Inside each side wall of a warehouse robot, something must hold down the plate that carries its lifting screws. 240 are needed a year.

- The wall is 5 mm steel and can be welded. Its top edge is level with the plate's underside.
- The plate is 6 mm thick. Its four 8 mm holes lie 20 mm in from the wall's inner face, at 0, 155, 310 and 465 mm from the front hole.
- The plate must come off again, and can be reached only from above.
- The lifting screws stand outside the wall, so the plate levers over the wall's edge. It pulls upward with up to 3.5 kN, most of it near an end hole.
- Room: 42 mm in from the wall, 70 mm down, 90 mm ahead of the front hole and 96 mm behind the last.
- Dry indoor air, some dust.

The plate needs a flat seat along the wall and threads that work from one side. I take square tube, 40 x 40 x 5 mm in S235, sawn to 590 mm. It is closed, so a pull 20 mm away from the weld doesn't twist it open as it would an angle, and it needs no bending.

The pull bends the top face between the two webs. With a 3 mm wall these would be 34 mm apart: 3500 N × 34 mm / 8 = 15 N m. It comes in at one screw, so only about as much length as the span shares it. That section has 34 × 3² / 6 = 51 mm³ and would see about 290 MPa, more than the 235 MPa at which S235 yields.

The wall is therefore 5 mm thick: 3500 N × 30 mm / 8 = 13 N m on 30 × 5² / 6 = 125 mm³ is about 105 MPa. Close to the screw the stress is more, so the pull on one screw is to be tested.

A 3 mm wall would be too thin to tap for M6, but 5 mm is enough. The top face therefore has four tapped M6 holes, on its centre line and at the plate's pitch. The screws have 35 mm below the top face. The other three faces stay plain for welding. The tube runs 85 mm past the front hole and 40 mm past the last, and is powder coated with the frame, its threads plugged.

CAD program (OpenSCAD, mm):

```openscad
// Lift bearer.
//
// The tube runs along z, its front end at -z and its middle at the origin; the plate's seat faces +y, which is up in the robot.
// BEARER_Y0, BEARER_Y1 and LIFT_SCREW_Y are measured along the robot, toward its rear.

$fn = 96;

TUBE = 40;
TUBE_WALL = 5;  // carries the pull on one screw, and can be tapped
BEARER_Y0 = -250;
BEARER_Y1 = 340;
LIFT_SCREW_Y = [-165, -10, 145, 300];
eps = 0.01;

// Rectangle w x h about the origin, with corner radius r.
module rounded_rectangle(w, h, r) {
    offset(r = r)
        square([w - 2 * r, h - 2 * r], center = true);
}

// Hollow section about the z axis, its middle at the origin.
module tube(w, h, length, wall = TUBE_WALL) {
    linear_extrude(height = length, center = true)
        difference() {
            rounded_rectangle(w, h, wall + 2);
            rounded_rectangle(w - 2 * wall, h - 2 * wall, 2);
        }
}

BEARER_L = BEARER_Y1 - BEARER_Y0;
BEARER_MID = (BEARER_Y0 + BEARER_Y1) / 2;

difference() {
    tube(TUBE, TUBE, BEARER_L);
    for (y = LIFT_SCREW_Y)
        translate([0, TUBE / 2 - TUBE_WALL - eps, y - BEARER_MID])
            rotate([-90, 0, 0])
                cylinder(d = 6, h = TUBE_WALL + 2 * eps);  // tapped M6, drawn at the thread's outside diameter
}
```
